The core of an eight-pole motor is a ring of twelve separate stacks, each with one tooth, so that coils can be wound in the open. Design the sheet they are built from.

- Ring: 72 mm bore, 127 mm outside, 133.35 mm long. A housing squeezes it shut from outside.
- The stacks must line up with each other at their joints.
- Flux: about 2.2 mWb in each tooth over the full length, at 267 Hz.
- Coil: 16.5 mm of radial room, and as much slot width as the iron can spare. Its turns must not slip into the bore.
- One stack takes a 3 mm key, 2.2 mm deep, in its outer edge; resin must run along the others.
- A bar aligns the sheets while they are bonded, and end insulators peg into the same hole, 2 x 4 mm at radius 59.
- 500 motors a year.

At 267 Hz thick sheet would waste power in eddy currents, so I take 0.35 mm M270-35A with bonding varnish. That makes 381 sheets a stack and 2.3 million a year, which pays for a compound die that pierces and blanks in one stroke.

The tooth is 11.5 mm wide: 2.2 mWb / (11.5 × 133.35 mm²) = 1.4 T, high but short of hard saturation. The rest of the pitch goes to copper. The tooth's head spreads at 30° and leaves 2.2 mm between neighbours, which keeps the coil out of the bore.

Each yoke end has a V: a tongue 1.5 mm high on one side and a groove 0.03 mm larger on the other. Every sheet is therefore the same, and the squeezed ring stays round. The inner corners beside the tooth have a 0.5 mm radius.

The key's notch is in every sheet. One stack uses it and the rest let resin through, so one die does all.

The part in FreeCAD (millimetres):

```python
"""Lamination."""

import math
import FreeCAD as App
import Part
from FreeCAD import Vector

TEETH = 12
TOOTH_PITCH = 360 / TEETH
STATOR_D = 127
STATOR_BORE = 72
SHEET = 0.35  # with its bonding varnish; thin, for little loss at 267 Hz
TOOTH_W, TOOTH_FROM, TOOTH_TO = 11.5, 39, 55.5
SHOE_SLOPE, SLOT_OPENING, SLOT_R = 30, 2.2, 0.5
TONGUE_AT, TONGUE_H, TONGUE_PLAY = 60.5, 1.5, 0.03  # a V at each yoke joint keeps the ring round
STACKING_AT, STACKING_HOLE = 59, (2, 4)  # for the stacking bar, and then for the caps' pegs
STATOR_KEY = (3, 3, 16, 2.2, 0.2)  # DIN 6885 A: width, height, length, depth in its seat, chamfer


def polar(r, angle):
    return Vector(r * math.cos(math.radians(angle)), r * math.sin(math.radians(angle)), 0)


HALF_PITCH = TOOTH_PITCH / 2
SLOT_LINE = polar(1, HALF_PITCH)
SLOT_ACROSS = polar(1, HALF_PITCH - 90)
SHOE_WAY = polar(1, 90 + SHOE_SLOPE)
SHOE_ROOT, YOKE_ROOT = Vector(TOOTH_FROM, TOOTH_W / 2, 0), Vector(TOOTH_TO, TOOTH_W / 2, 0)
SHOE_BACK = SHOE_ROOT + SHOE_WAY * ((SLOT_OPENING / 2 - SHOE_ROOT.dot(SLOT_ACROSS)) / SHOE_WAY.dot(SLOT_ACROSS))
SHOE_TIP = SLOT_LINE * math.sqrt((STATOR_BORE / 2) ** 2 - (SLOT_OPENING / 2) ** 2) + SLOT_ACROSS * (SLOT_OPENING / 2)
YOKE_END = SLOT_LINE * (TOOTH_TO / SLOT_LINE.x)


def tee():
    side = [SHOE_TIP, SHOE_BACK, SHOE_ROOT, YOKE_ROOT, YOKE_END, SLOT_LINE * (STATOR_D / 2)]
    other = [Vector(p.x, -p.y, 0) for p in side]
    outside = Part.Arc(other[-1], Vector(STATOR_D / 2, 0, 0), side[-1]).toShape()
    bore = Part.Arc(side[0], Vector(STATOR_BORE / 2, 0, 0), other[0]).toShape()
    outline = Part.Wire(
        Part.makePolygon(other).Edges + [outside] + Part.makePolygon(side[::-1]).Edges + [bore]
    )
    solid = Part.Face(outline).extrude(Vector(0, 0, SHEET))
    # the upright edges at the roots of the shoe and of the yoke
    roots = [
        e for e in solid.Edges
        if abs(e.CenterOfMass.z - SHEET / 2) < 0.01 and abs(abs(e.CenterOfMass.y) - TOOTH_W / 2) < 0.01
    ]
    return solid.makeFillet(SLOT_R, roots)


def tongue(r, angle):
    """A square bar with a corner radius r, set on the yoke joint at the angle."""
    centre = polar(TONGUE_AT, angle)
    corners = [centre + polar(r, angle + 90 * i) for i in range(4)]
    return Part.Face(Part.makePolygon(corners + corners[:1])).extrude(Vector(0, 0, SHEET))


def slot(x, length, width):
    """A rectangular cutter centred on (x, 0), through the sheet."""
    return Part.makeBox(length, width, SHEET + 2, Vector(x - length / 2, -width / 2, -1))


lamination = tee().fuse(tongue(TONGUE_H, HALF_PITCH)).removeSplitter()
lamination = lamination.cut(tongue(TONGUE_H + TONGUE_PLAY, -HALF_PITCH))
lamination = lamination.cut(slot(STACKING_AT, *STACKING_HOLE))
# one segment's notch takes the key; resin runs down the others
lamination = lamination.cut(slot(STATOR_D / 2, 2 * STATOR_KEY[3], STATOR_KEY[0]))

result = lamination.removeSplitter()
Part.show(result)
```
